Three joints of an indoor robot, two shoulders and the neck, are each turned by a servo through a spur pair, and this is the driving wheel: 450 a year. It sits on the servo's output hub, 20 mm across, with four M2.5 threads 7 deep on a 13 mm circle. The driven wheel has 68 teeth of module 1 and runs 49 mm from the hub's axis; its teeth lie between 2 and 9 mm beyond the hub's end face. The servo gives 4 N m at stall, and its clutch slips at 5 N m when someone pulls the arm. The joints move slowly and back and forth, indoors, without an oil bath.

The centre distance fixes the teeth: 2 x 49 - 68 = 30 at module 1. At the clutch's 5 N m the tooth force is 5 / 0.015 = 333 N. Over the 7 mm of shared width, with a form factor of 0.36, the root sees about 132 MPa, which C45 carries without hardening. The blank is turned from bar, hobbed, drilled and blackened.

A recess 20.05 across and 1.5 deep fits over the hub's end and centres the wheel, so the four screws only clamp, in 2.9 holes. From there the teeth must reach past the driven wheel's far side. That gives a width of 11: 1.5 over the hub and 9.5 beyond it, 0.5 more than needed. The recess still leaves 3.7 mm of steel under the tooth roots.

A 6 mm bore runs through the middle, and the teeth are thinned by 0.04 mm, as the driven wheel's are, for 0.08 mm of backlash between them. Both ends are alike in outline, with a small lead-in at the tips.

CAD program (build123d, mm):

```python
"""Pinion. A recess centres it on the servo's hub. z = 0 is the recess's mouth; the hub's end face lies at z = 1.5, and the driven wheel is on the +z side of it."""

import math
from build123d import *

UP = (0, 0, 1)
HANGING = (Align.CENTER, Align.CENTER, Align.MAX)
CLEARANCE = {2.5: 2.9, 3: 3.4, 4: 4.5, 5: 5.5, 6: 6.6, 8: 9, 10: 11}  # ISO 273, medium
LEAD_IN = 0.5
HUB_D = 20
HUB_CIRCLE = 13
MODULE = 1
PINION_TEETH = 30
BACKLASH = 0.08
PINION_W, PINION_SEAT, PINION_BORE = 11, 1.5, 6


def tan(degrees):
    return math.tan(math.radians(degrees))


def polar(radius, degrees):
    return Vector(radius * math.cos(math.radians(degrees)), radius * math.sin(math.radians(degrees)))


def at(x, y, z=0, out=UP, across=None):
    """A place whose z axis points out of the work."""
    return Location(Plane((x, y, z), x_dir=across, z_dir=out))


def circle_of(diameter):
    return [tuple(polar(diameter / 2, 45 + 90 * k))[:2] for k in range(4)]


def on(points, z=0, out=UP, frame=Location()):
    return [frame * at(x, y, z, out) for x, y in points]


def drill(places, d, depth):
    with Locations(*places):
        Cylinder(d / 2, depth, align=HANGING, mode=Mode.SUBTRACT)


def turned_profile(start, outside, inside=()):
    """(r, z) round a turned piece from its steps (diameter, up to z), with a lead-in on every outer corner."""
    def steps(rows):
        return [(d / 2, z) for (d, end), begin in zip(rows, [start] + [row[1] for row in rows]) for z in (begin, end)]
    points, out = steps(outside) + steps(inside or [(0, outside[-1][1])])[::-1], []
    for before, corner, after in zip(points[-1:] + points, points, points[1:] + points[:1]):
        a, b = (Vector(corner) - Vector(before)).normalized(), (Vector(after) - Vector(corner)).normalized()
        outer = a.cross(b).Z > 0 and corner[0] > 0
        out += [tuple(Vector(corner) + way * LEAD_IN)[:2] for way in (-a, b)] if outer else [corner]
    return out


def spin(profile):
    with BuildSketch(Plane.XZ) as section:
        Polygon(*profile, align=None)
    revolve(section.sketch, Axis.Z)


def spur_teeth(teeth):
    """Involute teeth of 20 degrees, the first on +x."""
    pitch_r = MODULE * teeth / 2
    base_r, root_r, tip_r = pitch_r * math.cos(math.radians(20)), pitch_r - 1.25 * MODULE, pitch_r + MODULE

    def half_angle(r):
        roll = math.acos(min(base_r / r, 1))
        return math.degrees((math.pi * MODULE - BACKLASH) / 4 / pitch_r + tan(20) - math.radians(20) - math.tan(roll) + roll)

    edges, step = [], 360 / teeth
    for k in range(teeth):
        rise, fall = ([polar(r, k * step + side * half_angle(r)) for r in (root_r, pitch_r, tip_r)] for side in (-1, 1))
        edges += [Edge.make_three_point_arc(*rise), Edge.make_line(rise[2], fall[2]), Edge.make_three_point_arc(*fall[::-1]),
                  Edge.make_line(fall[0], polar(root_r, (k + 1) * step - half_angle(root_r)))]
    return Face(Wire(edges))


PINION_PROFILE = turned_profile(0, [(MODULE * (PINION_TEETH + 2), PINION_W)], [(HUB_D + 0.05, PINION_SEAT), (PINION_BORE, PINION_W)])

with BuildPart() as pinion:
    spin(PINION_PROFILE)
    extrude(spur_teeth(PINION_TEETH), PINION_W + 1, both=True, mode=Mode.INTERSECT)
    drill(on(circle_of(HUB_CIRCLE), PINION_W), CLEARANCE[2.5], PINION_W)

result = pinion.part
```
